It closes the greased gear case of a robot's left wheel arm, and carries the motor and the spring that presses the wheel down.

Datum: wheel axis, y ahead, z up; depths from the case's joint face toward the robot's middle.
- Case outline: round circles of radius 47.5 at (0, 0), 38.8 at (42.8, 27.8), 22 at (80, 44.4) and 15 at (103.7, −3.5).
- Case screws, countersunk 2.9: (−20.9, 44.9), (−46.5, −16.9), (52, −19), (94, 21).
- Layshaft bush, 10 × 5, flush with the joint face at (42.8, 27.8).
- Motor at (80, 44.4): pilot 16, three M3 on a 28 circle, at −76°, 24° and 124° from y toward z.
- Pins of 7.94: pivot (80, 0); stop (104, 0), past which the arm swings 17°.
- A bracket lies at depth 3.3 round the pins.
- Spring: coil of 16, its axis at depth 12 and z 60; its hook takes a 9 mm peg at y 34 and pulls back with 77 N.
- Wet grit. Yearly need: 2,000.

The spring's pull settles the material. It acts on a peg 9 mm out from the cover's face, for years on end: 77 × 9 = 693 N mm. The peg grows to 9.6 mm at its root, where that makes 8 MPa, which glass-filled nylon bears without much creep. A short rib in front stiffens its root as well. The peg is 17.5 mm long, so that it spans the 16 mm coil, and has a pilot hole in its end for a retaining screw.

The rest is a flat moulded plate, 3 mm thick, which leaves 0.3 mm to the bracket. A low lip along the lower rear edge fits inside the case.

The bush needs 5 mm of depth, more than the plate has. A blind boss of 15 mm therefore stands out there, clear of the bracket, and keeps the grease in. Motor pilot, pivot and screws have plain holes; the stop pin has a short slot. The case screws' heads are sunk; the motor screws' heads bear on the joint face, inside the case.

The model, in build123d:

```python
"""Left arm cover, as it lies in the robot: the wheel axis runs at y = 0, z = 65, and the joint face lies at x = -162. Drawn as the right one, then mirrored."""

import functools
import math
from build123d import *

DRAFT = 1
PIN_DRAFT = 0.6
SKIN = 2.5
WHEEL_D = 130
AXLE, ARM_LENGTH, STOP_ARM, ARM_DROP = (0, WHEEL_D / 2), 80, 24, 17
PINION_TEETH = 17
GEAR_TEETH = 85
FIRST_MODULE = 0.8
FINAL_MODULE = 1
LAY_ANGLE, MOTOR_ANGLE, WHEEL_MOTOR_PCD = 33, 24, 28
COVER_X = 159
CASE_X = 162
PIN_D = 8
SPRING_PEG = (34, 125)
PEG_END = 141.5
PEG_D = 9
SIDE = Plane.YZ
SUB = Mode.SUBTRACT


def polar(r, degrees, about=(0, 0)):
    return (about[0] + r * math.cos(math.radians(degrees)), about[1] + r * math.sin(math.radians(degrees)))


def poly(points, r=0):
    face = Face(Wire.make_polygon([(x, y, 0) for x, y in points]))
    face = face if face.normal_at().Z > 0 else Face(Wire.make_polygon([(x, y, 0) for x, y in points[::-1]]))
    return face.fillet_2d(r, face.vertices()) if r else face


def rect(x0, x1, y0, y1, r=0):
    return poly([(x0, y0), (x1, y0), (x1, y1), (x0, y1)], r)


def disc(d, at=(0, 0)):
    return Face(Wire.make_circle(d / 2, Plane((*at, 0))))


def discs(d, points):
    return [disc(d, p) for p in points]


def hull(circles):
    """The outline of a belt laid anticlockwise round circles (centre, radius)."""
    ways = []
    for (a, ra), (b, rb) in zip(circles, circles[1:] + circles[:1]):
        ways.append(math.degrees(math.atan2(b[1] - a[1], b[0] - a[0]) - math.acos((ra - rb) / math.dist(a, b))))
    edges = []
    for k, (a, ra) in enumerate(circles):
        (b, rb), start, sweep = circles[(k + 1) % len(circles)], ways[k - 1], (ways[k] - ways[k - 1]) % 360
        edges += [Edge.make_three_point_arc(*(polar(ra, start + sweep * f, a) for f in (0, 0.5, 1))), Edge.make_line(polar(ra, ways[k], a), polar(rb, ways[k], b))]
    return Face(Wire(edges))


def slot(a, b, w):
    return hull([(a, w / 2), (b, w / 2)])


def prisms(sketch, z0, z1, taper=0, on=Plane.XY):
    """Each face of the sketch from height z0 to z1, narrowing by the taper."""
    out, root = [], on.offset(z0)
    for face in [f for s in (sketch if isinstance(sketch, list) else [sketch]) for f in s.faces()]:
        body = Solid.extrude(root * face, on.z_dir * (z1 - z0))
        if taper:
            sides = [f for f in body.faces() if abs(f.normal_at().dot(on.z_dir)) < 0.5]
            body = body.draft(sides, Plane(root.origin, z_dir=on.z_dir * math.copysign(1, z1 - z0)), taper)
        out.append(body)
    return out


def pad(sketch, z0, z1, taper=0, on=Plane.XY):
    add(prisms(sketch, z0, z1, taper, on))


def cut(sketch, z0, z1, taper=0, on=Plane.XY):
    add(prisms(sketch, z0, z1, taper, on), mode=SUB)


PIVOT = polar(ARM_LENGTH, 0, AXLE)
LAYSHAFT = polar(FINAL_MODULE * (PINION_TEETH + GEAR_TEETH) / 2, LAY_ANGLE, AXLE)
WHEEL_MOTOR = polar(FIRST_MODULE * (PINION_TEETH + GEAR_TEETH) / 2, MOTOR_ANGLE, LAYSHAFT)
CASE_SCREWS = [polar(49.5, 115, AXLE), polar(49.5, 200, AXLE), (52, 46), (94, 86)]
WHEEL_MOTOR_SCREWS = [polar(WHEEL_MOTOR_PCD / 2, MOTOR_ANGLE + a, WHEEL_MOTOR) for a in (-100, 0, 100)]


def case_outline(inset=0):
    return hull([(AXLE, 47.5 - inset), (polar(STOP_ARM, -ARM_DROP / 2, PIVOT), 15 - inset), (WHEEL_MOTOR, 22 - inset), (LAYSHAFT, 38.8 - inset)])


def stop_slot(w):
    """Leaves the stop pin free: the arm drops until the pin meets the end of the case's own slot, which is 0.2 narrower than the cover's."""
    return slot(polar(STOP_ARM, 1, PIVOT), polar(STOP_ARM, 0.7 - ARM_DROP, PIVOT), w)


@functools.cache
def make_right_arm_cover():
    with BuildPart() as cover:
        pad(case_outline() + discs(8.4, CASE_SCREWS[:2]), COVER_X, CASE_X, on=SIDE)
        pad((case_outline(SKIN) - case_outline(SKIN + 1.2)) & rect(-60, 75, 0, 62), CASE_X, CASE_X + 2, on=SIDE)
        pad(disc(15, LAYSHAFT), COVER_X, COVER_X - 4.4, DRAFT, SIDE)
        cut(disc(9.92, LAYSHAFT), CASE_X, CASE_X - 5, on=SIDE)
        cut(disc(7, LAYSHAFT), CASE_X, CASE_X - 5.6, on=SIDE)
        pad(disc(PEG_D, SPRING_PEG), PEG_END, COVER_X, -DRAFT, SIDE)
        pad(slot(SPRING_PEG, polar(20, -9, SPRING_PEG), 2.4), COVER_X, COVER_X - 6, DRAFT, SIDE)
        cut(disc(2.9, SPRING_PEG), PEG_END, COVER_X, PIN_DRAFT, SIDE)
        cut([disc(16.1, WHEEL_MOTOR), disc(PIN_D + 0.25, PIVOT), stop_slot(PIN_D + 0.8)] + discs(3.3, WHEEL_MOTOR_SCREWS + CASE_SCREWS), COVER_X, CASE_X, on=SIDE)
        add([Plane((COVER_X, *p), z_dir=(1, 0, 0)) * Solid.make_cone(3, 1.5, 1.5) for p in CASE_SCREWS], mode=SUB)
    return cover.part


piece = make_right_arm_cover()

with BuildPart() as part:
    add(piece.mirror(Plane.YZ))

result = part.part
```
